Two of these carry a 450 kg vacuum chamber on its bench and also keep its floor from bulging inward. Please design the one piece; we need 300 a year.

- The floor is 6 mm stainless 304, 740 mm from front to back. It is bent up into the front and back walls with an outside radius of 15 mm, and the part is welded along its underside over the flat 710 mm between the bends.
- Under vacuum the floor pulls up on each one with 28 N per mm of length. The front and back walls hold the ends.
- A separate 3 mm plate will be welded over each end, flush with the floor's edges.
- Between the two, a stiffener hangs 40 mm below the floor. It must stay at least 5 mm off the bench.
- The bench gets wet and is wiped with ethanol.

Vacuum governs, not the weight: 450 kg puts only 2.2 kN on each skid, while the floor pulls with 28 x 740 = 20.7 kN.

I take square 304 tube, 50 x 50 x 5. It is a stock section that needs only sawing, and it welds to the floor without mixing metals. Its height leaves the hanging stiffener 10 mm off the bench. As a beam on two supports it bends to 28 x 740² / 8 = 1.9 kN m. The tube alone, with a section modulus of 11,200 mm³, then sees about 170 MPa, below the 210 of 304, and the floor plate helps further. A 3 mm wall would reach about 255.

The cut length is 734 mm, which leaves room for the two end plates. Once these are on, the tube is closed, so a 3 mm hole in the middle of the lower face lets hot air out during welding. Left open on the wet bench, it would let water and ethanol creep into a tube that cannot be dried. I therefore have it welded shut and ground flush once the tube has cooled from its last seam.

The part in build123d (millimetres):

```python
"""Skid."""

from math import atan2, cos, degrees, radians, tan
from build123d import *

LENGTH = 1120
DEPTH = 740
RIB, RIB_R = 50, 8  # square tube for ribs and skids
RIB_WALL, RIB_CAP = 5, 3
VENT = 3  # lets the air out of a capped rib while it is welded; welded shut once the rib is cold
ROOF_RIB_L = 650
BACK_RIB_Z, FRONT_RIB_Z, SIDE_RIB_Z = (262, 508, 742), 375, 678
SIDE_RIB_Y = 42  # where the upper side ribs end
UPPER_RISE = degrees(atan2(SIDE_RIB_Z - BACK_RIB_Z[1], DEPTH - SIDE_RIB_Y))
LOWER_RISE = degrees(atan2(FRONT_RIB_Z - BACK_RIB_Z[0], DEPTH))
UPPER_RIB_L = (DEPTH - SIDE_RIB_Y) / cos(radians(UPPER_RISE)) - RIB_CAP
LOWER_RIB_L = DEPTH / cos(radians(LOWER_RISE))
CUT = Mode.SUBTRACT
RIBS = {"skid": (DEPTH - 2 * RIB_CAP, 0, 0), "roof": (ROOF_RIB_L - 2 * RIB_CAP, 0, 0),
        "high": (LENGTH - 2 * RIB_CAP, 0, 0), "middle": (LENGTH + 2 * RIB - 2 * RIB_CAP, 0, 0),
        "low": (LENGTH + RIB - 2 * RIB_CAP, 0, 0),
        "upper": (UPPER_RIB_L, UPPER_RISE, 0), "lower": (LOWER_RIB_L, LOWER_RISE, LOWER_RISE)}
kind = "skid"

length, start, end = RIBS[kind]
with BuildPart() as tube:
    with BuildSketch(Plane.YZ.offset(-RIB)):
        RectangleRounded(RIB, RIB, RIB_R)
        RectangleRounded(RIB - 2 * RIB_WALL, RIB - 2 * RIB_WALL, RIB_R - RIB_WALL, mode=CUT)
    extrude(amount=length + 2 * RIB)
    split(bisect_by=Plane((0, 0, 0), z_dir=(1, 0, -tan(radians(start)))))
    split(bisect_by=Plane((length, 0, 0), z_dir=(-1, 0, tan(radians(end)))))
    with Locations((length / 2, 0, -RIB / 2)):
        Cylinder(VENT / 2, 3 * RIB_WALL, mode=CUT)

result = tube.part
```
